The wrist housing joins a robot's forearm to its tilting head and holds the gears between them. Datum: wrist centre; x forward, y left, z up.

- Forearm: face at x −262, 70 mm spigot 5 mm long, eight M8 and, at the top, an 8 mm dowel on 123 mm.
- Head: 144 mm round, y ±54, tilts about y by −125° to +120°; its nose is 106 mm thick, 125 mm at the tip, and reaches 135 mm from the tilt axis.
- Left: reducer with 113 mm pilot, 138 mm flange seated at y 70, twelve M5 on 126 mm.
- Right: bearing 105 × 130 × 13, with a 122 mm seal inside it.
- Three shafts meet at x −150: from behind and left on pairs of 62 mm bearings, from the right on 42 mm ones, each pair 32 to 72 mm from there. Behind the rear pair a 62 mm seal, 7 mm thick, sits in the same bore.
- Idler pins, 12 mm, at x −85. Gear covers at y ±78, each on eight M5.

It holds oil and takes 600 Nm peak about the tilt axis. Weight here costs most. 1,500 a year.

At the far end of the arm weight decides, so this is aluminium A356. It is sand-cast, because the forked shape has pockets from several sides. Left solid, the metal round the rear bearing bore would be about 42 mm thick. A ring-shaped pocket is therefore cored there from the back face, from 40 to 53 mm radius and 72 mm deep: it saves about 0.7 kg and leaves 9 mm round the bore, and the forearm covers it.

Three shafts meet in mitre gears, which run well only if their axes cross at one point. All their bearing bores are therefore cut in this one casting. Each bore starts 0.5 mm below its bearing and has its circlip groove 0.5 mm above, which leaves room for shims that set the mesh.

At mid-height the 62 mm bores from behind and from the left would come within 0.7 mm of each other, and the ridge left between their shoulders could break off into the gears. The core therefore takes this corner away, with a 3 mm radius, for 10 mm above and below mid-height; beyond that the bores' edges are at least 3 mm apart, and the bearings keep the rest of their shoulders. Cored, the corner needs no cutter that would have to pass the bearing seats. A sand core can sit a millimetre off, though, and 0.5 mm is enough to leave a sliver here: after boring, the corner is looked at and any sliver filed away by hand with the burrs.

The fork has cheeks 22 mm thick, 112 mm apart, so the head has 2 mm on each side. Behind the head the casting is hollowed where the nose swings in at both ends of the tilt.

The cheeks are pear-shaped, 86 mm radius round the tilt axis and 46 mm round the cross shafts, just enough for the reducer's flange, the bearings and the cover screws outside them. Oil plugs sit above and below on milled faces.

The part in CadQuery (millimetres):

```python
"""Wrist housing."""

import math
import cadquery as cq

FOREARM_LENGTH = 960
RANGES = ((-180, 180), (-90, 150), (-180, 75), (-400, 400), (-125, 120), (-400, 400))
OVERRUN = 2  # degrees past its range that the head still swings clear
STOCK = 3
LEAD_IN = 0.8
END_FLOAT = 0.3
RING_LEAD = {"lead": 1.2, "slope": 30}
SLIP = 0.04
PLUG_FACE, PLUG_STOCK, DOWEL = 20, 1.5, (8, 20)
MARK_D = 6  # each axis has a notch and a notch or hole that a gauge pin lines up at zero
PITCH = {3: 0.5, 4: 0.7, 5: 0.8, 6: 1, 8: 1.25, 10: 1.5, 12: 1.75, 16: 2, 20: 2.5}
FINE, DRILL_POINT = 1.5, 140  # pitch of glands and oil plugs; angle of the drills
WRIST_MODULE = 1.25
WRIST_PINION, WRIST_IDLER, WRIST_WHEEL = 40, 64, 72  # teeth


def centres(a, b):
    return WRIST_MODULE * (a + b) / 2


def polar(radius, angle, about=(0, 0)):
    return about[0] + radius * math.cos(math.radians(angle)), about[1] + radius * math.sin(math.radians(angle))


B6004 = {"bore": 20, "outside": 42, "width": 12}
B6908 = {"bore": 40, "outside": 62, "width": 12}
B6821 = {"bore": 105, "outside": 130, "width": 13}
FOREARM_FRONT = 698
FOREARM_SPIGOT = (70, 5)
WRIST_BOLTS = {"size": 8, "count": 8, "circle": 123, "start": 22.5}
WRIST_BACK = FOREARM_FRONT - FOREARM_LENGTH
WRIST_ROWS = [(WRIST_BACK - STOCK, 72, 72, 2), (-222, 73, 73, 2.1), (-150, 76, 77, 2.8), (-80, 76, 80, 3.6), (-10, 76, 84, 4)]  # x, half width, half height, fullness
CHEEK_R = 86
CHEEK_TAIL_R = 46
FORK_Y = 56
CHEEK_Y = 78
TILT_R = 72
IDLER_X = -centres(WRIST_IDLER, WRIST_WHEEL)
CROSS_X = IDLER_X - centres(WRIST_PINION, WRIST_IDLER)
WRIST_COVER_SCREWS = [(x, s * z) for x, z in (polar(77.5, 55), (-62, 62), (-120, 47), (-176, 27)) for s in (1, -1)]
MITRE_BACK = 32
OUTER_BEARING = 60
BORE_CLIPS = {42: (44.5, 1.85), 62: (65, 2.15)}  # DIN 472: diameter and width of the groove
CLIP_Y = OUTER_BEARING + B6004["width"]
MESH_SHIM = 0.5
BORE_CLIP_Y = CLIP_Y + MESH_SHIM
REDUCER_5 = {"case_d": 113, "flange_d": 138, "flange_z": 40, "case_bolts": {"size": 5, "count": 12, "circle": 126, "start": 15}}
REDUCER_5_Y = 30
SUPPORT_SEAL = {"bore": 105, "outside": 122, "width": 7}
WAYS = {"+X": (1, 0, 0), "-X": (-1, 0, 0), "+Y": (0, 1, 0), "-Y": (0, -1, 0), "+Z": (0, 0, 1), "-Z": (0, 0, -1)}


def facing(up, at=(0, 0, 0)):
    """The plane through a point that looks along a named axis or a vector."""
    normal = cq.Vector(*WAYS.get(up, up)).normalized()
    across = cq.Vector(0, 1, 0) if abs(normal.x) > 0.9 else cq.Vector(1, 0, 0)
    return cq.Plane(at, across - normal * across.dot(normal), normal)


def circle_of(bolts):
    return [polar(bolts["circle"] / 2, bolts["start"] + 360 * k / bolts["count"]) for k in range(bolts["count"])]


def evenly(rows, count):
    """Rows at even steps, on curves that pass through the given ones and never overshoot them."""
    steps = [math.hypot(b[0] - a[0], max(abs(v - u) for u, v in zip(a[1:], b[1:]))) for a, b in zip(rows, rows[1:])]
    rates = [[(v - u) / h for u, v in zip(a, b)] for a, b, h in zip(rows, rows[1:], steps)]
    slopes = [rates[0], *([2 * p * q / (p + q) if p * q > 0 else 0 for p, q in zip(a, b)] for a, b in zip(rates, rates[1:])), rates[-1]]
    out = []
    for i in range(count):
        s, k = i * sum(steps) / (count - 1), 0
        while k < len(steps) - 1 and s > steps[k]:
            s, k = s - steps[k], k + 1
        t, h = s / steps[k], steps[k]
        out.append([(1 + 2 * t) * (1 - t) ** 2 * a + t * (1 - t) ** 2 * h * p + t * t * (3 - 2 * t) * b + t * t * (t - 1) * h * q
                    for a, b, p, q in zip(rows[k], rows[k + 1], slopes[k], slopes[k + 1])])
    return out


def full_section(x, half_width, half_height, fullness):
    """A section across X; fullness 2 is an ellipse and 6 nearly square."""
    edges = []
    turns = [k * math.pi / 200 for k in range(201)]
    for high in (half_height, -half_height):
        fine = [cq.Vector(x, half_width * math.copysign(abs(math.cos(t)) ** (2 / fullness), math.cos(t)), high * round(math.sin(t), 9) ** (2 / fullness)) for t in turns]
        run = [0]
        for a, b in zip(fine, fine[1:]):
            run.append(run[-1] + (b - a).Length)
        between = []
        for k in range(1, 12):
            s = run[-1] * k / 12
            i = sum(r <= s for r in run) - 1
            between.append(fine[i] + (fine[i + 1] - fine[i]) * ((s - run[i]) / (run[i + 1] - run[i])))
        ways = [cq.Vector(0, 0, math.copysign(run[-1] / 12, way * high)) for way in (1, -1)]
        edges.append(cq.Edge.makeSpline([fine[0], *between, fine[-1]], tangents=ways, parameters=list(range(13)), scale=False))
    return cq.Wire.assembleEdges(edges)


def turned(section, up, spots):
    """Revolves a section (radius, height) about a direction, at each of the spots."""
    tool = cq.Workplane("XZ").polyline(section).close().revolve(360, (0, 0), (0, 1)).val()
    return cq.Workplane(obj=cq.Compound.makeCompound([tool.moved(cq.Location(facing(up, at))) for at in spots]))


def seat(up, at, d, height, lead=0, slope=45):
    """A round seat from its floor up, with a lead-in at the mouth."""
    r = d / 2
    wall = [(r, height - lead / math.tan(math.radians(slope)))] if lead else []
    return turned([(0, 0), (r, 0), *wall, (r + lead, height), (0, height)], up, at)


def point_of(d):
    return d / 2 / math.tan(math.radians(DRILL_POINT / 2))


def drilled_hole(up, at, d, depth):
    return turned([(0, 1), (d / 2, 1), (d / 2, -depth), (0, -depth - point_of(d))], up, at)


def tapped_hole(up, at, d, depth, pitch=0, drilled=0):
    pitch = pitch or PITCH[d]
    drill, deep = round(d - pitch + 0.01, 1), drilled or depth + 2.5 * pitch
    return turned([(0, 1), (d / 2, 1), (d / 2, -depth), (drill / 2, -depth), (drill / 2, -deep), (0, -deep - point_of(drill))], up, at)


def pear(front_r, tail_r, y):
    """A cheek's outline: a circle on axis 5 and one on the cross shaft, joined by tangents."""
    angle = math.degrees(math.acos((tail_r - front_r) / -CROSS_X))
    return (
        cq.Workplane("XZ", origin=(0, y, 0))
        .moveTo(*polar(front_r, -angle))
        .threePointArc((front_r, 0), polar(front_r, angle))
        .lineTo(*polar(tail_r, angle, (CROSS_X, 0)))
        .threePointArc((CROSS_X - tail_r, 0), polar(tail_r, -angle, (CROSS_X, 0)))
        .close()
    )


WRIST_PLUGS_AT = [(up, (-172, 0, s * 73)) for up, s in (("+Z", 1), ("-Z", -1))]
WRIST_PAD_AT = (-226, 76, 16)


def wrist_housing_casting():
    swing = -RANGES[4][0] + OVERRUN
    body = cq.Solid.makeLoft([full_section(*row) for row in evenly(WRIST_ROWS, 14)])
    pad = cq.Workplane("XY").box(36, 26, 30).edges("|Y").fillet(5).translate((WRIST_PAD_AT[0], WRIST_PAD_AT[1] - 13, WRIST_PAD_AT[2]))
    notch = cq.Workplane("XY").box(26, 40, 40).edges("|X").fillet(6).translate((-213, 67, 54))
    fork = (
        cq.Workplane("XZ", origin=(0, FORK_Y, 0))
        .polyline([(0, 0), polar(160, swing), (160, 160), (160, -160), polar(160, -swing)])
        .close()
        .extrude(2 * FORK_Y)
    )
    casting = (
        cq.Workplane(obj=body)
        .union(pear(CHEEK_R, CHEEK_TAIL_R, CHEEK_Y).extrude(2 * CHEEK_Y))
        .union(pad)
        .cut(notch)
        .cut(turned([(0, -4), (5.6, -4), (7, 1), (0, 1)], (-1, 5, -4.5), [(-167, 59, -58)]))
        .cut(fork)
        .cut(cq.Workplane("XZ", origin=(0, FORK_Y, 0)).circle(TILT_R + 3).extrude(2 * FORK_Y))
    )

    # room for the nose and the flange at the ends of their swing
    nose = (
        cq.Workplane("XY")
        .polyline([(0, 0), (0, FORK_Y - 0.5), (80, FORK_Y - 0.5), (98, 66), (153, 66), (153, 0)])
        .close()
        .revolve(360, (0, 0), (1, 0))
        .faces(">X").edges().fillet(14)
        .edges(cq.selectors.BoxSelector((97, -1, -1), (99, 1, 1))).fillet(8)
    )
    for s in (1, -1):
        casting = casting.cut(nose.rotate((0, 0, 0), (0, 1, 0), -s * swing))

    for up, at in WRIST_PLUGS_AT:
        casting = casting.cut(turned([(0, PLUG_STOCK), (12, PLUG_STOCK), (13, 10), (0, 10)], up, [at]))

    # room for the mitre gears
    gear_room = (
        cq.Workplane("XZ", origin=(CROSS_X, 28, 0))
        .circle(33)
        .extrude(56)
        .faces("<Y").edges().fillet(8)
        .faces(">Y").edges().fillet(4)
    )
    # leaves no thin ridge between the two 62 mm bores
    ridge = cq.Workplane("XY").box(13, 13, 20).edges("|Z").fillet(3).translate((CROSS_X - 26, 26, 0))
    # ring pocket that saves weight, under the forearm's face
    ring_pocket = (
        cq.Workplane("YZ", origin=(WRIST_BACK - 10, 0, 0))
        .circle(53)
        .circle(40)
        .extrude(82)
        .faces(">X").edges().fillet(5)
    )
    return casting.cut(gear_room).cut(ridge).cut(ring_pocket)


def cut_cartridge(body, up, bearing, top):
    """The bore for a mitre gear's two bearings, with its shoulder and its circlip groove."""
    def out(distance):
        return [(cq.Vector(CROSS_X, 0, 0) + cq.Vector(*WAYS[up]) * distance).toTuple()]

    outside = bearing["outside"]
    groove, slot = BORE_CLIPS[outside]
    return (
        body
        .cut(seat(up, out(MITRE_BACK - MESH_SHIM), outside, top - MITRE_BACK + MESH_SHIM, lead=0.5))
        .cut(seat(up, out(14), outside - 3, MITRE_BACK - MESH_SHIM - 14))
        .cut(seat(up, out(BORE_CLIP_Y), groove, slot))
    )


REDUCER_5_SEAT = REDUCER_5_Y + REDUCER_5["flange_z"]


def make_wrist_housing():
    housing = wrist_housing_casting()

    # cover screws and idler pin
    for s, up in ((1, "+Y"), (-1, "-Y")):
        housing = (
            housing
            .cut(tapped_hole(up, [(x, s * CHEEK_Y, z) for x, z in WRIST_COVER_SCREWS], 5, 14))
            .cut(drilled_hole(up, [(IDLER_X, s * CHEEK_Y, 0)], 12, 16))
        )

    # flange, pilot and screws of reducer 5
    housing = (
        housing
        .cut(seat("+Y", [(0, REDUCER_5_SEAT, 0)], REDUCER_5["flange_d"] + 1, CHEEK_Y - REDUCER_5_SEAT))
        .cut(seat("+Y", [(0, FORK_Y - 1, 0)], REDUCER_5["case_d"] + SLIP, REDUCER_5_SEAT - FORK_Y + 1, **RING_LEAD))
        .cut(tapped_hole("+Y", [(x, REDUCER_5_SEAT, z) for x, z in circle_of(REDUCER_5["case_bolts"])], 5, 9.4, drilled=10.8))
    )

    # support bearing and seal
    bearing_depth = B6821["width"] + END_FLOAT
    housing = (
        housing
        .cut(seat("-Y", [(0, bearing_depth - CHEEK_Y, 0)], B6821["outside"], bearing_depth, lead=0.5))
        .cut(seat("-Y", [(0, 1 - FORK_Y, 0)], SUPPORT_SEAL["outside"], CHEEK_Y - bearing_depth - FORK_Y + 1, lead=0.5))
    )

    # back face and forearm pilot
    housing = (
        housing
        .cut(seat("-X", [(WRIST_BACK, 0, 0)], 150, STOCK))
        .cut(seat("-X", [(WRIST_BACK + 6, 0, 0)], FOREARM_SPIGOT[0], 6, lead=LEAD_IN))
    )

    # cross shafts 5 and 6, drive shaft
    housing = cut_cartridge(housing, "+Y", B6908, CHEEK_Y)
    housing = cut_cartridge(housing, "-Y", B6004, CHEEK_Y)
    housing = cut_cartridge(housing, "-X", B6908, CROSS_X - WRIST_BACK - 6)

    # forearm screws and dowel, zero mark of axis 5
    housing = (
        housing
        .cut(tapped_hole("-X", [(WRIST_BACK, y, z) for y, z in circle_of(WRIST_BOLTS)], WRIST_BOLTS["size"], 20))
        .cut(drilled_hole("-X", [(WRIST_BACK, 0, WRIST_BOLTS["circle"] / 2)], DOWEL[0] + SLIP / 2, DOWEL[1] / 2 + 2))
        .cut(seat("-Y", [(CHEEK_R, 1 - FORK_Y, 0)], MARK_D, CHEEK_Y - FORK_Y + 1))
    )

    # the spot faces and the threads for the oil plugs
    for up, at in WRIST_PLUGS_AT:
        housing = housing.cut(seat(up, [at], PLUG_FACE, STOCK)).cut(tapped_hole(up, [at], 12, 14, FINE, 52))

    # swivel fitting
    return housing.cut(tapped_hole("+Y", [WRIST_PAD_AT], 6, 14))


result = make_wrist_housing()
```
